Hold a small motor above a toy's battery case, against a child's grab: 70 N along, across or down. 50,000 a year; one mould slide.

Datum: x, y from the bay's middle, y rearward; z up from the case's rim.

- Motor: can 23.8 x 27, axis at z 40.3 along y, front end at y 1.2, boss 8.5 x 2, two tags, 4.8 long, at x ±8.1.
- Cover: closes the upper half and clamps the can, screws at (±15.8, 11.2).
- Case: seats at z 0 with pilots at (±13.3, -34.1), and at z 2 with one at (0, 28.7). Screws 2.3 x 7.
- Switch lever: 4 x 3, 5 high, at (0, -32), travel 4 in x.
- Battery lid: comes in sideways, y -24.1 to 23.8, below z 11.
- Propeller: blades behind y 34, hub behind y 30.7.
- Two 3.6 terminal eyelets, 7 flange, for 0.9 leads.

The lid's path leaves room for supports only in front and behind, so I use both. The worst pull is across the car, where one front screw may see 70 x 40.3 / 26.6 = 106 N.

In front, an arched leg 9.9 wide, hollow behind, stands on a 2 mm foot. That foot has a window for the switch lever, so cheeks beside the window stiffen it. Webs tie them to the two terminal posts, which take the eyelets. Behind, a channel-shaped stay spreads into a solid heel that ends at y 32, clear of the propeller. I estimate up to 41 MPa against 45 at yield for ABS, so this must be tested.

The motor lies in a half shell, 1.35 thick in front and 1.05 at the rear, on two ribs. Its front wall takes the propeller's thrust, and shrouded slots cover the tags. These slots are 5 high for tags 2.6 wide, so they alone would let the can turn about 8° each way. The cover clamps it onto the ribs, so it can't turn. 

A single slide from the rear forms the motor's room.

CAD program (CadQuery, mm):

```python
"""Motor holder."""

import math
import cadquery as cq

DRAFT = 0.7  # degrees, on the taller moulded walls
SLOPE = math.tan(math.radians(DRAFT))
PILOT, CLEARANCE, COUNTERBORE, BOSS_D = 1.8, 2.5, 4.8, 4.6
CASE_L = 50.8
CASE_T = 1.2
BAY_L = CASE_L - 2 * CASE_T
SHELF_Y = -36.7
BOSS_L = 6.2
TERMINALS, POST_D, POST_H = [(-9.8, -28.3), (9.8, -28.3)], 6.5, 5.8
RING_D = 3.6
RING_TAIL = 4.6
RING_SUNK = 0.8
SWITCH_Y = -32
LEVER_X = 4
LEVER_Y = 3
SWITCH_TRAVEL = 4
MOTOR_Y, MOTOR_Z = 1.2, 40.3
CAN_D = 23.8
CAN_L = 27
STEP_L = 3.5
TAIL_D = 8.5
MOTOR_TAG_X = 8.1
HOUSING_D = 26.6
HOUSING_FRONT = -0.4
SHROUD_W, SHROUD_H, SHROUD_L = 4.2, 7, 3.7
COVER_LUGS = [(-15.8, 11.2), (15.8, 11.2)]
LEG_W, LEG_FLANGE = 9.9, 2.8
LEG_FRONT = [(-29.2, 0), (-28.6, 8), (-26.3, 22), (-21.4, 33), (-14.5, 38.3), (-7.4, 40.2)]
LEG_BACK = [(-24.5, 0), (-24.3, 9), (-23, 18), (-20, 27), (-15.5, 32.1), (-9, 34.6)]
LEG_WEB = [(-26.4, 0), (-25.9, 8), (-23.8, 21.6), (-19.6, 31.5), (-13.8, 36), (-8.5, 37.2)]
NECK_Y, NECK_TOP, NECK_BOTTOM = -2.2, 35.7, 30.2
LEAD_HOLES, LEAD_HOLE_D = [(-1, -19.1), (1, -19.1)], 1.2
FOOT_W, FOOT_T, FOOT_SCREWS = 32, 2, [(-13.3, -34.1), (13.3, -34.1)]
GUARD_X, GUARD_T, GUARD_FRONT, GUARD_TOP = 4.4, 1.5, -31.3, 6  # the leg's cheeks, beside the switch
TIE_T, TIE_TOP = 3, 5.3  # webs from the cheeks to the terminal posts
STAY_W, STAY_T, STAY_FLANGE, STAY_WEB = 12, 2, 2.4, 1.3  # the rear support, a channel
HEEL_Y = 28.7
HEEL_Z = 2
HEEL_H = 4.5
HEEL_END = 32
GUSSET = [(HEEL_END - 0.6, HEEL_Z + HEEL_H), (28.2, 12), (26.6, 26), (25.5, 28)]


def peg(d, height):
    """A drafted round, d across on z = 0, that narrows toward the given height above or below."""
    ends = (d / 2, d / 2 - SLOPE * abs(height))
    return cq.Workplane(obj=cq.Solid.makeCone(*ends, abs(height), cq.Vector(0, 0, 0), cq.Vector(0, 0, height)))


def turned(*profile):
    """A solid of revolution about z, from corners (r, z)."""
    return cq.Workplane("XZ").polyline(profile).close().revolve(360, (0, 0, 0), (0, 1, 0))


def pilot(d, depth):
    """A drafted hole with a lead-in for a thread-forming screw, from z = 0 up or down to depth."""
    mouth = d / 2 + 0.04
    return turned((0, 0), (mouth + 0.3, 0), (mouth, math.copysign(0.3, depth)), (mouth - SLOPE * abs(depth), depth), (0, depth))


def wedge(left, right, base, top, length=400):
    """A long prism along y, from left to right at its base, that narrows by the draft toward top."""
    lean = SLOPE * abs(top - base)
    corners = [(left, base), (right, base), (right - lean, top), (left + lean, top)]
    return cq.Workplane("XZ").polyline(corners).close().extrude(length / 2, both=True)


def lug(x, y, d, root_x, root_w):
    """A round screw lug, on a neck that spreads toward the wall at root_x."""
    root = math.copysign(root_x, x)
    corners = [(root, y - root_w / 2), (x, y - d * 0.35), (x, y + d * 0.35), (root, y + root_w / 2)]
    neck = (
        cq.Workplane("XY", origin=(0, 0, MOTOR_Z))
        .polyline(corners if x > 0 else corners[::-1])
        .close()
        .extrude(-BOSS_L, taper=DRAFT)
    )
    return neck.union(peg(d, -BOSS_L).translate((x, y, MOTOR_Z)))


def leg_side(front, back, neck):
    """The arched leg from the side."""
    side = cq.Workplane("YZ").moveTo(*front[0]).spline(front[1:], includeCurrent=True)
    for point in [*neck, back[-1]]:
        side = side.lineTo(*point)
    if len(back) > 1:
        side = side.spline(back[-2::-1], includeCurrent=True)
    return side.close().extrude(LEG_W, both=True)


def along_motor(y):
    """A workplane across the motor's axis at y, whose normal points forward."""
    return cq.Workplane("XZ", origin=(0, y, MOTOR_Z))


STAY_BACK = BAY_L / 2 + STAY_T + 0.1


def holder_bore():
    """The motor's room, with two ribs that carry the can, and the openings for its bearing and tags."""
    end = STAY_BACK + 1
    profile = [
        (HOUSING_FRONT - 0.1, 0),
        (HOUSING_FRONT - 0.1, TAIL_D / 2 + 0.1),
        (MOTOR_Y, TAIL_D / 2 + 0.1),
        (MOTOR_Y, CAN_D / 2 + 0.05),
        (end, CAN_D / 2 + 0.05 + SLOPE * (end - MOTOR_Y)),
        (end, 0),
    ]
    room = (
        cq.Workplane("YZ", origin=(0, 0, MOTOR_Z))
        .polyline(profile)
        .close()
        .revolve(360, (0, 0, 0), (1, 0, 0))
    )
    ribs = (
        along_motor(MOTOR_Y)
        .polarArray(CAN_D / 2 + 0.5, -130, 80, 2)
        .rect(1, 1.2)
        .extrude(-(CAN_L - STEP_L - 1))
    )
    tags = (
        along_motor(MOTOR_Y)
        .pushPoints([(-MOTOR_TAG_X, 0), (MOTOR_TAG_X, 0)])
        .slot2D(SHROUD_H - 2, SHROUD_W - 2, 90)
        .extrude(MOTOR_Y - HOUSING_FRONT + SHROUD_L, taper=DRAFT)
    )
    return room.cut(ribs).union(tags)


def leg_channel():
    """The leg is hollow behind"""
    channel = leg_side(LEG_WEB, [(-1.5, 0)], [(NECK_Y - 1.5, NECK_TOP - LEG_FLANGE), (-1.9, NECK_TOP - LEG_FLANGE)])
    return channel.intersect(wedge(LEG_FLANGE - LEG_W / 2, LEG_W / 2 - LEG_FLANGE, 0, MOTOR_Z))


radius, lift = HOUSING_D / 2, MOTOR_Z - HEEL_Z

leg = leg_side(
    LEG_FRONT, LEG_BACK, [(NECK_Y, NECK_TOP), (HOUSING_FRONT + 0.5, NECK_TOP), (HOUSING_FRONT + 0.5, NECK_BOTTOM)]
).intersect(wedge(-LEG_W / 2, LEG_W / 2, 0, MOTOR_Z + 1))

cradle_side = (
    cq.Workplane("YZ")
    .polyline([
        (HOUSING_FRONT + SLOPE * lift, HEEL_Z), (STAY_BACK, HEEL_Z), (STAY_BACK - SLOPE * lift, MOTOR_Z), (MOTOR_Y + 0.2, MOTOR_Z),
        (MOTOR_Y + 0.2 - SLOPE * 15, MOTOR_Z + 15), (HOUSING_FRONT + SLOPE * 15, MOTOR_Z + 15), (HOUSING_FRONT, MOTOR_Z),
    ])
    .close()
    .extrude(HOUSING_D, both=True)
)
cradle = (
    along_motor(HOUSING_FRONT)
    .transformed(rotate=(0, 0, -90))
    .circle(radius)
    .extrude(HOUSING_FRONT - STAY_BACK)
    .faces("<Y")
    .edges()
    .fillet(0.8)
    .intersect(cradle_side)
)

stay_channel = (
    cq.Workplane("XY", origin=(0, STAY_BACK - STAY_WEB - STAY_T, HEEL_Z))
    .rect(STAY_W - 2 * STAY_FLANGE, 2 * STAY_T)
    .extrude(lift, taper=DRAFT)
)
stay = (
    cq.Workplane("YZ")
    .polyline([
        (STAY_BACK - STAY_T, HEEL_Z), (STAY_BACK, HEEL_Z),
        (STAY_BACK - SLOPE * lift, MOTOR_Z), (STAY_BACK - STAY_T - SLOPE * lift, MOTOR_Z),
    ])
    .close()
    .extrude(STAY_W, both=True)
    .intersect(wedge(-STAY_W / 2 - 0.3, STAY_W / 2 + 0.3, MOTOR_Z - 5, HEEL_Z))
    .cut(stay_channel)
)

# the stay's flanges spread behind its web and stand on this block
heel_channel = (
    cq.Workplane("XY", origin=(0, HEEL_Y, HEEL_Z + HEEL_H))
    .rect(STAY_W - 2 * STAY_FLANGE - 0.6, STAY_W)
    .extrude(lift, taper=-DRAFT)
)
heel = (
    cq.Workplane("YZ")
    .polyline([(GUSSET[-1][0], HEEL_Z), (HEEL_END, HEEL_Z), (HEEL_END - SLOPE * HEEL_H, HEEL_Z + HEEL_H), *GUSSET])
    .close()
    .extrude(STAY_W, both=True)
    .intersect(wedge(0.25 - STAY_W / 2, STAY_W / 2 - 0.25, HEEL_Z, MOTOR_Z))
    .cut(heel_channel)
)

lever_slot = (
    cq.Workplane("XY", origin=(0, SWITCH_Y, 0))
    .rect(LEVER_X + SWITCH_TRAVEL + 0.6, LEVER_Y + 0.6)
    .extrude(FOOT_T)
)
foot = (
    cq.Workplane("XY", origin=(0, SHELF_Y, 0))
    .box(FOOT_W, LEG_BACK[0][0] - SHELF_Y, FOOT_T, centered=(True, False, False))
    .edges("|Z and <Y")
    .fillet(1)
    .edges("|Z and >Y")
    .fillet(0.5)
    .cut(lever_slot)
)

guard_l = LEG_BACK[0][0] - 0.3 - GUARD_FRONT
guards = (
    cq.Workplane("XY", origin=(0, GUARD_FRONT + guard_l / 2, FOOT_T))
    .pushPoints([(-GUARD_X - GUARD_T / 2, 0), (GUARD_X + GUARD_T / 2, 0)])
    .rect(GUARD_T, guard_l)
    .extrude(GUARD_TOP - FOOT_T, taper=DRAFT)
)
ties = (
    cq.Workplane("XY", origin=(0, 0, FOOT_T))
    .pushPoints([(math.copysign(GUARD_X + GUARD_T + 0.5, x), y) for x, y in TERMINALS])
    .rect(2 * GUARD_T, TIE_T)
    .extrude(TIE_TOP - FOOT_T, taper=DRAFT)
)
shrouds = (
    along_motor(HOUSING_FRONT + 0.5)
    .pushPoints([(-MOTOR_TAG_X, 0), (MOTOR_TAG_X, 0)])
    .ellipse(SHROUD_W / 2 + 0.1, SHROUD_H / 2 + 0.1)
    .extrude(SHROUD_L + 0.5)
)

holder = foot.union(guards)
for x, y in TERMINALS:
    holder = holder.union(peg(POST_D, POST_H).translate((x, y, 0)))
holder = holder.union(ties).union(leg).cut(leg_channel()).union(cradle).union(stay).union(heel)
for x, y in COVER_LUGS:
    holder = holder.union(lug(x, y, BOSS_D + 0.4, radius - 2, 4))
holder = holder.union(shrouds).cut(holder_bore())

holder = holder.cut(
    cq.Workplane("XY").pushPoints([*FOOT_SCREWS, (0, HEEL_Y)]).circle(CLEARANCE / 2).extrude(6, both=True)
)
holder = holder.cut(
    cq.Workplane("XY", origin=(0, HEEL_Y, HEEL_Z + FOOT_T)).circle(COUNTERBORE / 2 - 0.1).extrude(HEEL_H)
)
for x, y in TERMINALS:
    holder = holder.cut(pilot(RING_D + 0.1, -POST_H).translate((x, y, POST_H)))
# room for the eyelets' rolled tails
holder = holder.cut(cq.Workplane("XY").pushPoints(TERMINALS).circle(RING_TAIL / 2 + 0.2).extrude(RING_SUNK))
for x, y in COVER_LUGS:
    holder = holder.cut(pilot(PILOT, -BOSS_L).translate((x, y, MOTOR_Z)))
holder = holder.cut(
    cq.Workplane("XY", origin=(0, 0, MOTOR_Z)).pushPoints(LEAD_HOLES).circle(LEAD_HOLE_D / 2).extrude(-9)
)

result = holder
```
